Design the axle on which one planet gear turns; each gearbox has three, so 60,000 are needed a year. The planet is 10.4 mm wide, with a drawn-cup needle bearing for an 8 mm race that has no inner ring, and it runs between two loose washers, 0.3 mm thick, 8.15 mm bore and 14 mm outside. The axle is held in a 6 mm thick steel carrier with a hole of 6.97 mm. From the carrier's face on the planet's side, a separate disc lies 12.3 mm away; nothing may stand out of the carrier's other face, where a bearing sits 0.3 mm off. The planet needs 0.1 mm of end play and must not come off. In a stall it pushes sideways with 1,110 N at its middle. The gears run in grease.

The needles run directly on this part, so it must be as hard as a bearing ring: 100Cr6, headed from wire, hardened and ground. Heading also forms the collar that keeps the planet on, which saves a clip and its groove.

The race is 8 mm in diameter and 11.1 mm long: planet, two washers and 0.1 mm of play. A 10 mm head, 1 mm thick, holds the outer washer and ends 0.2 mm short of the disc. At the other end a 7 mm shank is pressed into the carrier with 0.03 mm of interference, up to a shoulder, so the press stroke cannot eat up the end play. The shank has a slim lead-in and stops 0.2 mm inside the carrier's far face.

The weakest section is the shank at the shoulder. With the play taken up, 1,110 N acts 5.6 mm away and bends it to about 185 MPa, which hardened steel carries easily.

The model, in OpenSCAD:

```openscad
// Output pin.

$fn = 96;

EDGE = 0.2;
PLANET_2_WIDTH = 10.4;
PIN_2_D = 8;
PIN_2_SHANK = 7;
PIN_2_HEAD = 10;
PIN_HEAD_H = 1;
PIN_LEAD = 0.4;
PLANET_PLAY = 0.1;
SUNK = 0.2;  // the pin ends so far short of the carrier's far face
WASHER_T = 0.3;
CARRIER_2_T = 6;
RACE_2_L = PLANET_2_WIDTH + 2 * WASHER_T + PLANET_PLAY;

function lean(depth, angle) = depth * tan(angle);

// From the tip of the shank to the top of the head; the shoulder is z = 0.
module pin(d, shank_d, head_d, carrier_t, race_l) {
    tip = SUNK - carrier_t;
    shank = shank_d / 2;
    race = d / 2;
    head = head_d / 2;
    top = race_l + PIN_HEAD_H;

    rotate_extrude()
        polygon([
            [0, tip],
            [shank - lean(PIN_LEAD, 15), tip],
            [shank, tip + PIN_LEAD],
            [shank, 0],
            [race, 0],
            [race, race_l],
            [head, race_l],
            [head, top - EDGE],
            [head - EDGE, top],
            [0, top]
        ]);
}

pin(PIN_2_D, PIN_2_SHANK, PIN_2_HEAD, CARRIER_2_T, RACE_2_L);
```
